Please design the output gear of a small spur differential in a crawler's rear axle. One drives each wheel.

Measure z along the axle from the differential's middle. Your gear meshes with two planets of 17 teeth, module 1, 20 degrees, at 21.5 mm centres; their teeth run to z = 17. Two further planets at the same centres belong to the opposite gear. Their teeth, 19 mm over the tips, reach across to z = 4.5 and must not touch yours. The opposite gear starts just beyond z = 0, and the case's wall is at z = 17.1.

The half-shaft is pushed in blind from outside. It ends in a hexagon, 12.92 mm across flats, which reaches in to z = 1.

The worst torque is 20 N·m, when the brake holds. It turns slowly, in grease. 120 a year.

Centres of 21.5 mm with 17-tooth planets fix 26 teeth. The teeth run from z = 5 to 17, which leaves 0.5 mm to the other pair of planets. Below that the gear narrows to a 20 mm hub. Those planets reach in to a radius of 12 mm, so the hub clears them by 2 mm. It also lies under the 23.5 mm root circle, so the hob runs out freely.

At 20 N·m each of the two meshes carries 20 / 0.013 / 2 = 770 N. Over a 12 mm face that is about 185 MPa of tooth bending, which suits 42CrMo4 with hardened teeth.

The bore is a broached hexagon of 13 mm, 0.08 mm over the shaft. It leaves 4.2 mm between its corners and the tooth roots. A 45 degree cone at the outer end guides the shaft in, since nobody can see it enter. The hub starts at z = 0.1, clear of the opposite gear.

The part in CadQuery (millimetres):

```python
"""Sun."""

import math
import cadquery as cq


def polar(radius, angle):
    return radius * math.cos(math.radians(angle)), radius * math.sin(math.radians(angle))


HEX = 13
SUN_TEETH = 26
DIFF_MODULE = 1
BACKLASH = 0.1
SUN_HUB = 20
SUN_FROM = 5
SUN_TO = 17
SUN_MOUTH = 15.6
PLAY = 0.1


def gear(module, teeth, plane):
    """An involute outline of 20 degrees, with a tooth on +x."""
    pitch, pressure = module * teeth / 2, math.radians(20)
    base, tip, root = pitch * math.cos(pressure), pitch + module, pitch - 1.25 * module
    involute = lambda r: math.tan(math.acos(base / r)) - math.acos(base / r)
    half = lambda r: math.degrees(math.pi / 2 / teeth - BACKLASH / 2 / pitch + involute(pitch) - involute(max(r, base)))
    start = max(base, root)
    middle = start + 0.35 * (tip - start)
    outline = plane.moveTo(*polar(root, -half(root)))
    for k in range(teeth):
        at, following = 360 * k / teeth, 360 * (k + 1) / teeth
        if start > root:
            outline = outline.lineTo(*polar(start, at - half(start)))
        outline = (
            outline.threePointArc(polar(middle, at - half(middle)), polar(tip, at - half(tip)))
            .threePointArc(polar(tip, at), polar(tip, at + half(tip)))
            .threePointArc(polar(middle, at + half(middle)), polar(start, at + half(start)))
        )
        if start > root:
            outline = outline.lineTo(*polar(root, at + half(root)))
        if k < teeth - 1:
            outline = outline.lineTo(*polar(root, following - half(root)))
    return outline.close()


def make_sun():
    teeth = gear(DIFF_MODULE, SUN_TEETH, cq.Workplane("XY", origin=(0, 0, SUN_FROM))).extrude(SUN_TO - SUN_FROM)
    hub = cq.Workplane("XY", origin=(0, 0, PLAY)).circle(SUN_HUB / 2).extrude(SUN_FROM - PLAY)
    bore = cq.Workplane("XY").polygon(6, HEX / math.cos(math.radians(30))).extrude(SUN_TO)
    # lead-in for the half shaft
    mouth = cq.Solid.makeCone(0, SUN_MOUTH / 2, SUN_MOUTH / 2, pnt=cq.Vector(0, 0, SUN_TO - SUN_MOUTH / 2))
    return teeth.union(hub).cut(bore).cut(cq.Workplane(obj=mouth))


result = make_sun()
```
